Behind the auger of a 1.8 m concrete screed, a beam must settle and smooth the surface; 40 are needed a year.

From the beam's middle: a vibrator giving 2 kN at 50 Hz is bolted on top, with M8 bolts 30 mm along and 46 mm across each way. Rubber-hung brackets are bolted on at 725 and 765 mm towards each end, also 46 mm across each way. All these bolts need a nut that can be reached from below. Their seats lie 100 mm above the finished surface.

With its 3 mm end caps, the beam must stay within the auger's 1,750 mm, so that spoil falls beside its path. A hood's lip lies 97 mm ahead of the middle plane, and 40 mm must stay open for stones. The beam must not resonate, and it lies in wet concrete all day.

Stiffness comes first, because a beam that bends at 50 Hz leaves waves. I choose a hollow section 70 mm wide and 100 mm deep with 4 mm walls, extruded in 6063-T6. At 5.05 kg/m and I = 3.0 million mm⁴, the bare beam first bends at about 240 Hz. The vibrator on its middle lowers that, still well above 50 Hz.

Flanges 8 mm thick reach 56 mm each way at the top, so bolts pass outside the box and every nut can be reached. They leave 41 mm to the hood's lip. A 15 mm slope on the leading edge rides over the concrete, and a 6 mm sole trails behind to smooth it.

The vibrator bends the beam with 2 kN × 1.724 m / 8 = 431 N m, about 7 MPa each way. Welding would weaken it against fatigue, so only the end caps are welded, where bending is nil. It is sawn to 1,724 mm and drilled in a jig.

CAD program (CadQuery, mm):

```python
"""Vibrating beam."""

import cadquery as cq

CLEAR = {3: 3.4, 4: 4.5, 5: 5.5, 6: 6.6, 8: 9, 10: 11, 12: 13.5, 16: 17.5, 30: 31}
SKIN = 3
FLOAT_W = 70
FLOAT_H = 100
FLOAT_WALL = 4
FLOAT_NOSE = 15
FLOAT_HALF = 865  # the flights reach past it, so that the spoil falls beside its path
FLOAT_FLANGE, FLOAT_FLANGE_T, FLOAT_TAIL, FLOAT_TAIL_T, FLOAT_BOLT_Y = 56, 8, 80, 6, 46
VIBRATOR_BOLT_X = 30
BRACKET_BOLT_X = (725, 765)
SIDE_VIEW = "YZ"  # sketches in y and z; its normal points to the right


def both_sides(half):
    """An outline from its right half."""
    return list(half) + [(-x, y) for x, y in reversed(half) if x]


VIBRATOR_BOLTS, BRACKET_BOLTS = ([(x, s * FLOAT_BOLT_Y) for x in row for s in (-1, 1)] for row in ((-VIBRATOR_BOLT_X, VIBRATOR_BOLT_X), BRACKET_BOLT_X))
FLOAT_BOX = [(FLOAT_NOSE - FLOAT_W / 2, 0), (FLOAT_W / 2, 0), (FLOAT_W / 2, FLOAT_H), (-FLOAT_W / 2, FLOAT_H), (-FLOAT_W / 2, FLOAT_NOSE)]

web, under = FLOAT_W / 2, FLOAT_H - FLOAT_FLANGE_T
flanges = both_sides([(web, under), (FLOAT_FLANGE, under), (FLOAT_FLANGE, FLOAT_H)])

cell = (
    cq.Workplane(SIDE_VIEW)
    .polyline(FLOAT_BOX)
    .close()
    .offset2D(-FLOAT_WALL, "intersection")
    .extrude(FLOAT_HALF - SKIN, both=True)
    .edges("|X")
    .fillet(4)
)
bolt_holes = (
    cq.Workplane("XY", origin=(0, 0, FLOAT_H))
    .pushPoints(VIBRATOR_BOLTS + [(s * x, y) for s in (-1, 1) for x, y in BRACKET_BOLTS])
    .circle(CLEAR[8] / 2)
    .extrude(-FLOAT_FLANGE_T)
)
beam = (
    cq.Workplane(SIDE_VIEW)
    .polyline([FLOAT_BOX[0], (FLOAT_TAIL, 0), (FLOAT_TAIL, FLOAT_TAIL_T), (web, FLOAT_TAIL_T), *flanges, FLOAT_BOX[-1]])
    .close()
    .extrude(FLOAT_HALF - SKIN, both=True)
    .edges("|X")
    .fillet(2)
    .cut(cell)
    .cut(bolt_holes)
)

result = beam
```
